A cleaning robot swings a small arm out past its body to sweep along skirtings. The arm's nose will meet chair legs and painted boards. Design what softens that contact.

Datum: the brush's axis, x along the arm away from its pivot, y toward the side that leads as the arm swings out, z up from the joint between the arm's housing and its floor plate. The nose is a half round of 12.6 mm radius, running tangentially into a 14.8 mm radius about the pivot, 39 mm back. Its wall rises 11 mm from the joint and leans inward by 1°. The floor plate below must stay removable. The arm presses outward with up to 4.6 N at the nose and then gives way. Dust and damp; it mustn't mark paint. 300,000 a year.

The arm yields by itself, so the buffer only has to take the first touch and leave no mark. It is a thin EPDM skin, pressed in a heated mould and glued to the nose.

It is 1.2 mm thick and 6.5 mm high. Only the leading side meets furniture, so the skin runs from 1 mm beside the arm's centreline round to 6.5 mm behind the brush's axis. The trailing side stays bare.

Its inner face copies the nose, including the 1° lean, so the glue film is even. The outer face leans alike, which also lets the piece leave the mould without slides. It starts exactly at the joint and covers none of the floor plate, which can still be unscrewed with the buffer in place.

CAD program (build123d, mm):

```python
"""Brush buffer. x counts from the arm's pivot and z from the floor that the robot cleans: the brush's axis is at x = 39, and the joint at z = 18.6."""

from math import acos, atan2, cos, degrees, dist, radians, sin
from build123d import *

DRAFT = 1
FINE = 0.5
PINION_Z = 12
FIRST_Z = 40
BRUSH_ARM_Z = (17, 18.6, 32)
BRUSH_ARM_R = (14.8, 12.6)


def polar(r, angle, about=(0, 0)):
    return about[0] + r * cos(radians(angle)), about[1] + r * sin(radians(angle))


def heading(a, b):
    return degrees(atan2(b[1] - a[1], b[0] - a[0]))


def rect(x0, x1, y0, y1, r=0):
    with BuildSketch() as sketch:
        with Locations(((x0 + x1) / 2, (y0 + y1) / 2)):
            RectangleRounded(abs(x1 - x0), abs(y1 - y0), r) if r else Rectangle(abs(x1 - x0), abs(y1 - y0))
    return sketch.face()


def belt(*wheels):
    """The outline of a band laid anticlockwise round circles (x, y, r); a negative r bends it inward."""
    pairs = list(zip(wheels, wheels[1:] + wheels[:1]))
    normals = [heading(a, b) - degrees(acos((a[2] - b[2]) / dist(a[:2], b[:2]))) for a, b in pairs]
    with BuildSketch() as sketch:
        with BuildLine():
            for (a, b), n, m in zip(pairs, normals, normals[1:] + normals[:1]):
                Line(polar(a[2], n, a), polar(b[2], n, b))
                wrap = (m - n) % 360 - (360 if b[2] < 0 else 0)
                ThreePointArc(*[polar(b[2], n + wrap * k / 2, b) for k in range(3)])
        make_face()
    return sketch.face()


def merged(*outlines, less=(), within=None, r=0):
    """Outlines added up, less others, kept within another, with their sharp corners rounded."""
    with BuildSketch() as sketch:
        add(list(outlines))
        if less:
            add(list(less), mode=Mode.SUBTRACT)
        if within:
            add(within, mode=Mode.INTERSECT)
        if r:
            turn = lambda v: [e.tangent_at(0 if (e @ 0 - Vector(v)).length < 1e-4 else 1) for e in sketch.edges() if min((e @ t - Vector(v)).length for t in (0, 1)) < 1e-4]
            fillet([v for v in sketch.vertices() if len(t := turn(v)) == 2 and abs(t[0].dot(t[1])) < 0.999], r)
    return sketch.face()


def inset(outline, by):
    with BuildSketch() as sketch:
        add(outline)
        offset(amount=-by, kind=Kind.INTERSECTION)
    return sketch.face()


def prism(outline, z0, z1, taper=DRAFT, on=Plane.XY, end=0, root=0):
    """The outline at z0, drawn to z1 and narrowing by the taper on the way. end rounds its far edge; root is its fillet to the face that it stands on."""
    way = (0, 0, 1 if z1 > z0 else -1)
    with BuildPart() as block:
        extrude(outline, amount=abs(z1 - z0), dir=way)
        if taper:
            draft([face for face in block.faces() if abs(face.normal_at().Z) < 0.5], Plane((0, 0, 0), z_dir=way), taper)
        if end:
            fillet(block.faces().sort_by(Axis((0, 0, 0), way))[-1].edges(), end)
        if root:
            extrude(rect(-200, 200, -200, 200), amount=-1, dir=way)
            fillet(block.faces().sort_by(Axis((0, 0, 0), way)).filter_by(Plane.XY)[1].inner_wires()[0].edges(), root)
            split(bisect_by=Plane((0, 0, 0), z_dir=way))
    return on.location * Pos(0, 0, z0) * block.part


def pad(outlines, z0, z1, taper=DRAFT, on=Plane.XY, mode=Mode.ADD, **radii):
    add([prism(o, z0, z1, taper, on, **radii) for o in (outlines if isinstance(outlines, list) else [outlines])], mode=mode)


def pocket(outlines, z0, z1, taper=DRAFT, on=Plane.XY, **radii):
    pad(outlines, z0, z1, taper, on, Mode.SUBTRACT, **radii)


def centres(module, *counts):
    return module * sum(counts) / 2


FINE_STAGE = centres(FINE, PINION_Z, FIRST_Z)
BRUSH_REACH = 3 * FINE_STAGE


def brush_outline():
    return belt((0, 0, BRUSH_ARM_R[0]), (BRUSH_REACH, 0, BRUSH_ARM_R[1]))


rim = BRUSH_ARM_Z[1]
with BuildPart() as part:
    pad(merged(inset(brush_outline(), -1.2), within=rect(BRUSH_REACH - 6.5, 60, 1, 20)), rim, rim + 6.5)
    pocket(brush_outline(), rim, rim + 7)

result = part.part
```
